This shaft carries a servo motor's rotor and feedback, and drives a pulley at up to 3.5 N m and 3,000 rpm, with 300 N across the middle of its end and 100 N along it. From the flange face rearward, its end is 14 k6 from -30 to 0 with a 5 x 5 x 20 key and an M5 centre thread; a 17 mm seal runs from 2.5 to 9.5, bearings of 17 x 10 and 12 x 10 mm start at 14 and 146, and a 62 mm rotor pack with a 20 mm bore and a 6 mm key starts at 68. A tachometer hub of 10 mm bore, 12 long with a 3 mm key, starts at 167, and an encoder of 8 mm bore reaches from 206 to 234 with its set screw at 231; 1,500 a year, all keys in one line for timing.

The neighbours' bores fall from the rotor toward both ends, so I let the diameters do the same: 14, 17 and 22 mm from the front, then 20, 16, 12, 10 and 8. Both bearings, the rotor and the hub go on from their own end, stop at a shoulder and are held by a circlip.

Strength is not the limit. The front circlip groove, 16.2 mm across, sees 300 N at 29 mm, which is 21 MPa. C45 is ample, and it grinds well. I turn it with stock and grind the seats between centres, so they run true to one another.

A 25 degree cone from 15 mm leads the seal's lip onto the 17 mm seat. The lip needs at least 45 HRC, and untreated C45 has only about 200 HB, so the lip would wear a groove and leak. I therefore have the band from 4 to 11 mm induction-hardened to about 55 HRC, 1 mm deep, before it is ground. It ends 1.9 mm short of the circlip groove, whose sharp corners could crack if they were hardened too. The three keyways are milled in one line, and the output one runs out through the shaft's end. A flat 0.5 mm deep takes the encoder's set screw, so a burr there can't jam the hub.

The model, in build123d:

```python
"""Shaft."""

import math
from build123d import *

FRONT_BEARING_AT = 14
STACK_AT = 72
REAR_BEARING_AT = 146
BEARING_GRIP = 0.01  # k5 journals
PRESS = 0.04  # interference of the rotor on its shaft
LEAD_IN, EDGE_BREAK = 0.5, 0.3
CIRCLIP_PLAY = 0.1  # DIN 471: a groove is this much wider than its ring
PITCH = {2.5: 0.45, 3: 0.5, 4: 0.7, 5: 0.8}
FRONT_BEARING = (17, 35, 10, 10, 4.76)  # 6003: bore, outside, width, balls and their size
RETAINER_AT = FRONT_BEARING_AT + FRONT_BEARING[2]
REAR_BEARING = (12, 32, 10, 7, 5.95)  # 6201
SHAFT_END_D, SHAFT_END_L, SHAFT_CHAMFER = 14, 30, 1
SEAL_CONE_D, SEAL_CONE_ANGLE = 15, 25  # DIN 3760 lead-in for the seal's lip
# The lip's track, from z = 4 to 11, is induction-hardened to about 55 HRC, 1 mm deep, before grinding
CENTRE_THREAD, CENTRE_MOUTH = 12.5, 7.2
TAIL_CENTRE = 4  # centre hole for turning and grinding
SHAFT_BODY_D, ROTOR_SEAT_D, SHAFT_NECK_D, TACHO_SEAT_D, STUB_D = 22, 20, 16, 10, 8
STUB_AT, SHAFT_TAIL, STUB_FLAT_L, STUB_FLAT_DEPTH = 182, 234, 7, 0.5
CIRCLIPS = {20: (1.2, 19, 4, 2.6, 4, 3.6), 17: (1, 16.2, 3.8, 2.3, 3.4, 3.3), 12: (1, 11.5, 3.3, 1.8, 3.4, 3.3), 10: (1, 9.6, 3.3, 1.8, 3, 2.4)}  # thickness, groove, lug, back, lug width, gap
OUTPUT_KEY, OUTPUT_KEY_AT = (5, 20, 3), -14  # width and height, length, depth in the shaft; its middle
ROTOR_KEY, TACHO_KEY = (6, 32, 3.5), (3, 10, 1.8)
SHEET_T, STACK_COUNT = 0.5, 108
STACK_L = SHEET_T * STACK_COUNT
STACK_PLAY = 0.25  # room for the scatter of a stack's height
END_PLATE_T = 4
ROTOR_AT = STACK_AT - END_PLATE_T
ROTOR_L = STACK_L + 2 * END_PLATE_T
ROTOR_END = ROTOR_AT + ROTOR_L
HUB_AT = 167
TACHO_HUB_L = 12
UP = (Align.CENTER, Align.CENTER, Align.MIN)
DOWN = (Align.CENTER, Align.CENTER, Align.MAX)
FLIP = Rot(180, 0, 0)


def tan(degrees):
    return math.tan(math.radians(degrees))


def axial(z, angle=0, r=0):
    """A place whose z runs along the shaft."""
    return Rot(0, 0, angle) * Pos(r, 0, z)


def radial(z, angle, r):
    """A place whose z points away from the shaft."""
    return axial(z, angle, r) * Rot(0, 90, 0)


def section(points):
    """Half section of a turned piece, from (radius, z) corners."""
    with BuildSketch(Plane.XZ) as half:
        with BuildLine():
            Polyline(*points, close=True)
        make_face()
    return half.sketch


def band(inner_r, outer_r, z0, z1):
    return section([(inner_r, z0), (outer_r, z0), (outer_r, z1), (inner_r, z1)])


def drilled_depth(d, thread):
    """Depth of the core hole under a blind thread."""
    return thread + 2.5 * PITCH[d]


def tapped(d, thread):
    """A blind tapped hole, down from z = 0."""
    core, depth = (d - PITCH[d]) / 2, drilled_depth(d, thread)
    with BuildPart() as hole:
        revolve(section([(0, 0), (d / 2, 0), (d / 2, -thread), (core, -thread), (core, -depth), (0, -depth - core / tan(59))]), Axis.Z)
    return hole.part


FRONT_JOURNAL_R, REAR_JOURNAL_R = (FRONT_BEARING[0] + BEARING_GRIP) / 2, (REAR_BEARING[0] + BEARING_GRIP) / 2
ROTOR_SEAT_R, TACHO_JOURNAL_R, STUB_R = (ROTOR_SEAT_D + PRESS) / 2, (TACHO_SEAT_D - 0.02) / 2, (STUB_D - 0.02) / 2
SHAFT_STEPS = [(SHAFT_END_D / 2, -SHAFT_END_L, 0), (FRONT_JOURNAL_R, 0, RETAINER_AT), (SHAFT_BODY_D / 2, RETAINER_AT, ROTOR_AT), (ROTOR_SEAT_R, ROTOR_AT, ROTOR_END + 4),
               (SHAFT_NECK_D / 2, ROTOR_END + 4, REAR_BEARING_AT), (REAR_JOURNAL_R, REAR_BEARING_AT, HUB_AT), (TACHO_JOURNAL_R, HUB_AT, STUB_AT), (STUB_R, STUB_AT, SHAFT_TAIL)]  # radius, from, to
CIRCLIPS_AT = {17: FRONT_BEARING_AT - CIRCLIPS[17][0], 20: ROTOR_END + STACK_PLAY, 12: REAR_BEARING_AT + REAR_BEARING[2], 10: HUB_AT + TACHO_HUB_L}
CIRCLIP_GROOVES = [(d, z - CIRCLIP_PLAY * (z < ROTOR_AT), CIRCLIPS[d][0] + CIRCLIP_PLAY) for d, z in CIRCLIPS_AT.items()]  # shaft, from, width
KEYWAYS = [(OUTPUT_KEY, SHAFT_END_D, OUTPUT_KEY_AT), (ROTOR_KEY, ROTOR_SEAT_D, STACK_AT + STACK_L / 2), (TACHO_KEY, TACHO_SEAT_D, HUB_AT + TACHO_HUB_L / 2)]


def shaft_profile(steps):
    """Corners along these steps, with a lead-in at each end that stands above its neighbour."""
    radii, corners = [0, *(r for r, _, _ in steps), 0], []
    for k, (r, z0, z1) in enumerate(steps):
        c = {-SHAFT_END_L: SHAFT_CHAMFER, REAR_BEARING_AT: EDGE_BREAK}.get(z0, LEAD_IN)
        start = [(SEAL_CONE_D / 2, z0), (r, (r - SEAL_CONE_D / 2) / tan(SEAL_CONE_ANGLE))] if z0 == 0 else [(r - c, z0), (r, z0 + c)]
        corners += start if radii[k] < r else [(r, z0)]
        corners += [(r, z1 - c), (r - c, z1)] if radii[k + 2] < r else [(r, z1)]
    return corners


with BuildPart() as shaft:
    revolve(section([(0, -SHAFT_END_L), *shaft_profile(SHAFT_STEPS), (0, SHAFT_TAIL)]), Axis.Z)
    for d, z, width in CIRCLIP_GROOVES:
        revolve(band(CIRCLIPS[d][1] / 2, d, z, z + width), Axis.Z, mode=Mode.SUBTRACT)
    with Locations(Pos(0, 0, -SHAFT_END_L) * FLIP):
        add(tapped(5, CENTRE_THREAD), mode=Mode.SUBTRACT)
        Cone(0, CENTRE_MOUTH / 2, CENTRE_MOUTH / 2 / tan(30), align=DOWN, mode=Mode.SUBTRACT)
    with Locations((0, 0, SHAFT_TAIL)):
        Cone(0, TAIL_CENTRE / 2, TAIL_CENTRE / 2 / tan(30), align=DOWN, mode=Mode.SUBTRACT)
    for (width, length, depth), d, z in KEYWAYS:
        run_out = SHAFT_END_L / 2 if z < 0 else 0  # the output keyway is open at the shaft's end
        with BuildSketch(Plane(radial(z - run_out / 2, 0, d / 2 - depth))):
            SlotOverall(length + run_out, width)
        extrude(amount=depth + 1, mode=Mode.SUBTRACT)
    with Locations(radial(SHAFT_TAIL, 0, STUB_D / 2 - STUB_FLAT_DEPTH)):
        Box(2 * STUB_FLAT_L, STUB_D, 1, align=UP, mode=Mode.SUBTRACT)  # for the encoder's set screw

result = shaft.part
```
